- Keeps wash water and dust out of the electronics bay of a spraying drone, where a lift-off canopy comes down round a flat base plate.
- Reference outline, centred on the drone: a star with six outer flats 225 mm out and 66 mm long, every 60°, six inner flats 186 mm out and 88 mm long between them, and straight flanks.
- The plate's edge lies 3 mm inside this outline. The canopy's inner face lies 1.6 mm inside it at the plate's top face, and 1.8 mm inside 3 mm higher. Each corner of that face is rounded off, starting 5 mm to either side.
- An arm leaves over the middle of each outer flat, the underside of its 34 mm neck 3 mm above the plate. The canopy's skirt has an arch 44 mm wide there, open at the rim. A separate foam arch seal on the neck, 52 mm wide, closes the arch from inside; its foot reaches down to 1.5 mm above the plate.
- Hexagonal pillars, 7 mm across flats, stand on the plate; the nearest are centred 169.5 mm out, measured square to an inner flat.
- The canopy comes off often for service.
- Pesticide, fertiliser, sun.
- 500 a year.

The canopy slides down past the plate's edge, so the seal has to work sideways. I lay a flat foam ring on the plate and let it overhang the edge by 2.3 mm. Its outline is 0.7 mm inside the reference star, so the skirt squeezes it by about 1 mm along the flats and flanks. At the twelve inner corners the canopy is rounded more than the ring, and only about 0.5 mm is left. In the six arches there is no skirt to squeeze it. The ring runs on across them, and the feet of the arch seals overlap its top by 1.5 mm, so that foam presses on foam.

Closed-cell EPDM foam stands the chemicals and takes up no water. It is 3 mm thick and die cut in one piece, so there are no joints to leak. The ring is 8 mm wide, which leaves a broad strip to glue to the plate and still clears the nearest pillars by about 4 mm. The corners are rounded to 6 mm.

CAD program (CadQuery, mm):

```python
"""Canopy seal. It overhangs the bottom plate, and the canopy's skirt squeezes it, except in the arches for the arms."""

import math
import cadquery as cq


def sin(a):
    return math.sin(math.radians(a))


def cos(a):
    return math.cos(math.radians(a))


def around(spots, angles):
    return [(x * cos(a) - y * sin(a), x * sin(a) + y * cos(a)) for a in angles for x, y in spots]


ARM_ANGLES = [0, 60, 120, 180, 240, 300]  # the middles of the outer flats
VALLEY_ANGLES = [a + 30 for a in ARM_ANGLES]
STAR = (225, 33, 186, 44)  # radius and half width of a lobe, then of a valley
PLATE_CORNER = 6
SEAL_T, SEAL_W, SEAL_INSET = 3, 8, 0.7


def both_sides(spots):
    return [(x, side * y) for x, y in spots for side in (-1, 1)]


def inset(points, by):
    """An anticlockwise polygon with each side moved inward."""
    moved = []
    for before, here, after in zip(points[-1:] + points[:-1], points, points[1:] + points[:1]):
        a = (cq.Vector(here) - cq.Vector(before)).normalized()
        b = (cq.Vector(after) - cq.Vector(here)).normalized()
        step = cq.Vector(0, 0, 1).cross(a + b) * (by / (1 + a.dot(b)))
        moved.append((here[0] + step.x, here[1] + step.y))
    return moved


def star(sizes, by=0):
    lobe, lobe_half, valley, valley_half = sizes
    sector = both_sides([(lobe, lobe_half)]) + around(both_sides([(valley, valley_half)]), VALLEY_ANGLES[:1])
    return inset(around(sector, ARM_ANGLES), by)


def star_plate(by):
    return (
        cq.Workplane("XY")
        .polyline(star(STAR, by))
        .close()
        .extrude(SEAL_T)
        .edges("|Z")
        .fillet(PLATE_CORNER)
    )


seal = star_plate(SEAL_INSET).cut(star_plate(SEAL_INSET + SEAL_W))

result = seal
```
